A hand-turned switch has three held positions: off, and 45° to either side. One shaft at each end joins the rotor to a lever that may be fitted at left or right. Distances are from the inner face of the end bracket.

- Inboard: a cross socket in the rotor, 18 to 25 mm in, 21 mm over arms 9 and 7 mm wide; before it, a 28.2 mm bearing bore. A loose 2.5 mm blade pin, which is live, ends at the socket's floor; the shaft must keep it in.
- A chamber 12 mm deep holds two 8 mm rollers, a quarter turn apart, each sprung with 73 to 128 N. The contacts stay open up to 17° from off.
- Housing blocks, from 21.5 mm radius outward, stop the shaft at both ends of travel.
- Outboard: a 21.7 mm hole in the 2.5 mm bracket, then the lever's hub, seated 6.5 mm out, its hole a cross 21.2 mm over 7.2 mm arms. A snap cap pulls the hub on from 17.5 mm out.
- Worst torque 24.7 Nm; 20,000 operations, greased.
- Warm, damp; live parts near.
- 60,000 a year.

Bearing, detent cam, stop and lever seat all lie on one axis, so I made them one moulding, the same for both ends. Flame-retardant glass-filled polyamide is tough enough for the slim cross arms and insulates the lever from the rotor.

The cam's crest is passed 14° from off, while the contacts are still open. From there a long ramp drives them home. The off notch is steeper, so that the opening pull does not carry the lever through.

A lug on the cam reaches 28.3 mm and meets the housing blocks. At the worst torque it presses with 24.7 / 0.024 = 1,030 N on 42 mm², or 24 MPa.

The plug fits its socket closely on the flanks only, with 0.05 mm of play. Its tips stand 0.15 mm clear, which leaves room to swell in damp.

The outer end is a cross, 21 mm over 7 mm arms, with a groove for the cap. Hollows from the inner end keep the walls even; the deepest stop 3 mm short of the outer tip.

The model, in CadQuery:

```python
"""End shaft. Plug, journal, cam with its stop lug, neck and the lever's cross; Z = 0 is the cam's inner face, 10 mm in from the bracket's inner face, and Z points outward."""

from math import cos, radians, sin, sqrt, tan
import cadquery as cq

DRAFT, FIT, PLAY, FLOAT = 0.7, 0.05, 0.1, 0.3
THROW = 45
WIDTH = 153
PITCH = 40
END_DEEP = 12
BRACKET_T = 2.5
SHAFT_D, ARM, CROSS_CORE, CROSS_ROOT, CROSS_FROM, SHAFT_TIP, GROOVE_D, GROOVE_AT, GROOVE_W = 21, 7, 15, 1.5, 80.5, 94.5, 19, 3, 2
JOURNAL_D = 28
CARRIER_L = 32
NECK_D = 21.4
THRUST_D = 25
KEY_ARM = 9
LEAD = 0.5
PIN_L = 18
CORING_D, ARM_CORING, SKIN, FLUTE_D = 9.4, 17.4, 3, 24  # the shaft is cored out
LOBE_CORING, LUG_CORING = (16.8, 32), (12.8, 23.5, 7)  # radius and angle; from, to and width
LOBE = [(14.5, 0, 1.5), (18, 17, 15), (23, 33, 2.5), (16, THROW, 1.5)]
CAM_T = 8
LUG_R = 29
LUG_ANGLE = 22
SEAT = WIDTH / 2 - BRACKET_T
FLOOR = SEAT - END_DEEP
CAM_MIDDLE = (FLOOR + SEAT) / 2
CAM_AT = CAM_MIDDLE - CAM_T / 2
PLUG = (CARRIER_L - PIN_L) / 2
TAPER = tan(radians(DRAFT))


def polar(r, angle):
    return r * cos(radians(angle)), r * sin(radians(angle))


def outline(corners):
    """A wire from corners (x, y, radius)."""
    wire = cq.Wire.makePolygon([cq.Vector(x, y, 0) for x, y, r in corners], close=True)
    for x, y, r in corners:
        if r:
            corner = min(wire.Vertices(), key=lambda v: (v.Center() - cq.Vector(x, y, 0)).Length)
            wire = wire.fillet2D(r, [corner])
    return wire


def drafted(section, z0, z1, pocket=False):
    """Lofts a section, given as a function of its growth, from z0 to z1: a boss narrows on the way, a pocket widens."""
    growth = abs(z1 - z0) * TAPER * (1 if pocket else -1)
    ends = [section(0).moved(cq.Location((0, 0, z0))), section(growth).moved(cq.Location((0, 0, z1)))]
    return cq.Workplane(obj=cq.Solid.makeLoft(ends, True))


def disc(d, z0, z1, pocket=False):
    return drafted(lambda g: cq.Workplane("XY").circle(d / 2 + g).val(), z0, z1, pocket)


def block(w, h, z0, z1, r=0, pocket=False):
    def section(g):
        x, y = w / 2 + g, h / 2 + g
        wire = cq.Wire.makePolygon([cq.Vector(*p) for p in [(x, y, 0), (-x, y, 0), (-x, -y, 0), (x, -y, 0)]], close=True)
        return wire.fillet2D(r + g, wire.Vertices()) if r else wire

    return drafted(section, z0, z1, pocket)


def turned(body, angle):
    return body.rotate((0, 0, 0), (0, 0, 1), angle)


def cross(z0, z1, play=0, arm=ARM, relief=0):
    """The shaft's ends. The plug has one wider pair of arms, so that it cannot enter the rotor a quarter turn out; the lever's cross has four equal arms."""
    def section(g):
        a, b = ARM / 2 + play + g, arm / 2 + play + g
        c = (CROSS_CORE / 2 + play - relief + g) * sqrt(2)
        quarter = [(SHAFT_D, b), (c - b, b), (a, c - a), (a, SHAFT_D)]
        points = quarter + [(-x, y) for x, y in reversed(quarter)]
        points += [(-x, -y) for x, y in quarter] + [(x, -y) for x, y in reversed(quarter)]
        wire = cq.Wire.makePolygon([cq.Vector(x, y, 0) for x, y in points], close=True)
        return wire.fillet2D(CROSS_ROOT - g, [v for v in wire.Vertices() if v.Center().Length < SHAFT_D])

    return drafted(section, z0, z1).intersect(disc(SHAFT_D + 2 * (play - relief), z0, z1))


def plug(root, tip):
    """Enters the rotor's socket and shuts the blade pin in. Its tips and flats are relieved, which leaves it room to swell."""
    play = (abs(tip - root) + FLOAT) * TAPER - FIT
    return cross(root, tip, play, KEY_ARM, relief=PLAY).faces("<Z").edges().chamfer(LEAD)


def coring(z0, z1, arms=False):
    """Two half-round hollows, or four slots in the arms; the web between them stands before the blade pin."""
    if arms:
        slot = drafted(lambda g: cq.Workplane("XY").slot2D(ARM_CORING + 2 * g, SKIN - 1 + 2 * g, 90).val(), z0, z1, pocket=True)
        return block(ARM_CORING, SKIN, z0, z1, LEAD, pocket=True).union(slot).cut(disc(CORING_D - 2 * LEAD, z0, z1))
    return disc(CORING_D, z0, z1, pocket=True).cut(turned(block(SHAFT_D, SKIN, z0, z1), 45))


def flutes(z0, z1):
    core = CROSS_CORE + 2 * FLOAT
    return (
        disc(FLUTE_D, z0, z1, pocket=True)
        .cut(block(2 * FLUTE_D, KEY_ARM + 2 * FLOAT, z0, z1))
        .cut(block(ARM + 2 * FLOAT, 2 * FLUTE_D, z0, z1))
        .cut(turned(block(core, core, z0, z1), 45))
    )


CAM_SIDE = [(r, 180 - a, f) for r, a, f in LOBE[1:]] + [(r, 90 + a, f) for r, a, f in LOBE[-2::-1]]
CAM_SIDE += [(LOBE[1][0], 90 - LOBE[1][1], 3), (LOBE[1][0], LUG_ANGLE, 3), (LUG_R, LUG_ANGLE, 1.5)]
CAM = [(*polar(r, a), f) for r, a, f in [(LOBE[0][0], 180, LOBE[0][2]), *CAM_SIDE, *[(r, -a, f) for r, a, f in reversed(CAM_SIDE)]]]

floor = PITCH + PIN_L / 2 + FLOAT - CAM_AT
shoulder, thrust, neck, tip = floor + PLUG, SEAT - FLOAT - CAM_AT, CROSS_FROM - CAM_AT, SHAFT_TIP - CAM_AT

body = (
    cq.Workplane(obj=outline(CAM)).toPending().extrude(CAM_T)
    .union(disc(JOURNAL_D, 0, shoulder))
    .union(plug(shoulder, floor))
    .union(disc(THRUST_D, CAM_T, thrust))
    .union(disc(NECK_D, thrust, neck))
    .union(cross(neck, tip))
    .cut(coring(tip - SKIN, floor))
    .cut(coring(thrust - SKIN, floor, arms=True))
    .cut(flutes(thrust - SKIN, shoulder))
)

(r, angle), (x0, x1, wide) = LOBE_CORING, LUG_CORING
for x, y in [polar(r, s * a) for s in (1, -1) for a in (90 + angle, 180 - angle)]:
    body = body.cut(disc(SKIN, SKIN, CAM_T, pocket=True).translate((x, y, 0)))
body = body.cut(block(x1 - x0, wide, SKIN, CAM_T, 2, pocket=True).translate(((x0 + x1) / 2, 0, 0)))

r, z = GROOVE_D / 2, tip - GROOVE_AT
groove = (
    cq.Workplane("XZ")
    .polyline([(r, z), (r, z - GROOVE_W), (r + 1.2, z - GROOVE_W - 1.2), (r + 1.2, z)]).close()
    .revolve(360, (0, 0, 0), (0, 1, 0))
)
lead = (
    cq.Workplane("XZ")
    .polyline([(r, tip), (r + 1.2, tip - 1.2), (r + 1.2, tip)]).close()
    .revolve(360, (0, 0, 0), (0, 1, 0))
)

result = body.cut(groove).cut(lead)
```
